In a pair of hedge shears, a stem tries to wedge the two blades apart, and hands pushing above the cutting plane try to roll them apart. This part sits on top of the upper blade, turns with it, and must press the blades together with at least 450 N in all, some of it 70 mm or more ahead of the pivot, where the cutting is done.

Measure from the pivot's axis and the blade's top face. A plain 8 mm bolt shank passes through; an 18 mm washer under the nut presses down on the part with its underside 7 mm above the blade. The blade has a 4.5 mm hole 19.9 mm behind the pivot to turn the part by. Wear must not lose the pressure, and the tool is used wet. We need 100,000 a year.

Pressure that survives wear needs travel, so this is a leaf that the nut bends by about 1.4 mm. It is 2 mm spring steel, cut and bent in a progressive die, hardened, then plated against the wet and baked.

Fitted, its flat middle stands 5 mm over the blade, which puts its top at the washer's 7 mm. Both ends then turn down by 35 degrees on 8 mm radii and bear 18.7 mm behind and 79 mm ahead of the bolt. I estimate 520 N, to be tested; by levers, 520 × 18.7 / 97.9 = 99 N of it goes to the front.

A leaf made to the fitted shape would press with 0 N, not 450, so the program draws it free, as it leaves the die: the rear leg bent down 2 degrees further, to stand 5.2 mm high, and the long arm bent down by 4 degrees at both 16 and 46 mm ahead of the bolt, to stand 11.6 mm high. Resting on its ends, the leaf then has its middle about 1.4 mm higher than fitted, and the nut draws the long arm flat.

The bending moment falls toward the front end, so the width tapers from 23 to 7 mm. Beside the 8.4 mm hole, 14.6 mm of width is left: 99 × 79 / (14.6 × 2² / 6) = about 800 MPa, which hardened spring steel bears. A 3 mm tab at the rear drops into the blade's hole, with a bearing edge on either side of it. The long arm has a teardrop window.

The part in FreeCAD (millimetres):

```python
"""Leaf spring, drawn free, as it leaves the die; fitted, the nut draws its long arm flat.

The pivot's axis is at x = y = 0 and x runs forward; z = 0 is the underside of the flat middle, which is fitted 5 mm above the blade's top face.
"""

from math import cos, radians, sin, tan
import FreeCAD as App
import Part
from FreeCAD import Vector

SPRING_T, SPRING_RISE, SPRING_R, SPRING_DROP = 2, 5, 8, 35  # the strip and its bends, as fitted
SPRING_W = 23
SPRING_TIP_W = 7
SPRING_TAPER_X = 22
SPRING_REAR_X, SPRING_FRONT_X, SPRING_HOLE, TAB_W, TAB_L = -9, 69.5, 8.4, 3, 2.5
REAR_FREE = 2  # free, the rear leg is bent down so much further
ARM_XS, ARM_FREE = (46, 16), 4  # free, the long arm is bent down so much at both places
WINDOW = [(38, 1.8, 2), (20.5, 4.3, 3.6)]  # one side of the teardrop
SPRING_BEND = radians(SPRING_DROP) * (SPRING_R + SPRING_T / 2)
SPRING_LEG = (SPRING_RISE - SPRING_R * (1 - cos(radians(SPRING_DROP)))) / sin(radians(SPRING_DROP))


def rounded(corners):
    """A face through corners (x, y, radius)."""
    points = [Vector(x, y, 0) for x, y, r in corners]
    arcs = []
    for i, (x, y, r) in enumerate(corners):
        point = points[i]
        back = (points[i - 1] - point).normalize()
        ahead = (points[(i + 1) % len(points)] - point).normalize()
        half = back.getAngle(ahead) / 2
        middle = point + (back + ahead).normalize() * (r / sin(half) - r)
        arcs.append((point + back * (r / tan(half)), middle, point + ahead * (r / tan(half))))
    edges = []
    for i, (start, middle, end) in enumerate(arcs):
        edges.append(Part.LineSegment(arcs[i - 1][2], start).toShape())
        edges.append(Part.Arc(start, middle, end).toShape())
    return Part.Face(Part.Wire(edges))


def both_sides(corners):
    return corners + [(x, -y, r) for x, y, r in reversed(corners)]


def swing(centre, angle, radius, share=1):
    """Where flat strip goes behind a bend about centre, which starts at the centre's x; radius is that of its middle plane."""
    turn = App.Placement(centre, App.Rotation(Vector(0, 1, 0), angle * share))
    shift = Vector(radius * radians(abs(angle)) * share, 0, 0) - centre
    return turn.multiply(App.Placement(shift, App.Rotation())).toMatrix()


def behind(x):
    """A block that takes in all that lies behind x."""
    return Part.makeBox(200, 100, 100, Vector(x - 200, -50, -50))


def end_face(flat, x):
    """The rear face of the blank when cut off at x."""
    return min(flat.cut(behind(x)).Faces, key=lambda face: face.CenterOfMass.x)


def folded(flat, x, angle, radius, mid):
    """The flat blank with all that lies behind x bent up by angle."""
    centre = Vector(x, 0, mid + (radius if angle > 0 else -radius))
    cuts = [(x - radius * radians(abs(angle)) * k / 4, swing(centre, angle, radius, k / 4)) for k in range(5)]
    sections = [end_face(flat, cut).transformed(place) for cut, place in cuts]
    if abs(sections[0].Area - sections[-1].Area) < 1e-6:  # the strip's sides are parallel here
        curve = sections[0].revolve(centre, Vector(0, angle, 0), abs(angle))
    else:
        curve = Part.makeLoft([section.Wires[0] for section in sections], True)
    end, place = cuts[-1]
    leg = flat.common(behind(end)).transformed(place)
    return flat.cut(behind(x)).fuse(curve).fuse(leg).removeSplitter()


def spring_outline():
    """The rear end bears on the blade on both sides of a tab, which sits in the blade's hole."""
    rear, tip = SPRING_REAR_X - SPRING_BEND - SPRING_LEG, SPRING_FRONT_X + SPRING_BEND + SPRING_LEG
    return both_sides([(tip, SPRING_TIP_W / 2, 3), (SPRING_TAPER_X, SPRING_W / 2, 30), (rear + 4, SPRING_W / 2, 3),
                       (rear, SPRING_W / 4, 2), (rear, TAB_W / 2, 0.75), (rear - TAB_L, TAB_W / 2, 1)])


blank = (
    rounded(spring_outline()).extrude(Vector(0, 0, SPRING_T))
    .cut(rounded(both_sides(WINDOW)).extrude(Vector(0, 0, SPRING_T)))
    .cut(Part.makeCylinder(SPRING_HOLE / 2, SPRING_T))
)
bend, about = (-SPRING_DROP, SPRING_R + SPRING_T / 2, SPRING_T / 2), (Vector(0, 0, 0), Vector(0, 0, 1), 180)
arm = folded(blank.rotated(*about), -SPRING_FRONT_X, *bend)
for x in ARM_XS:  # from the front end inward, so that each bend starts on flat strip
    arm = folded(arm, -x, -ARM_FREE, *bend[1:])

result = folded(arm.rotated(*about), SPRING_REAR_X, -SPRING_DROP - REAR_FREE, *bend[1:])
Part.show(result)
```
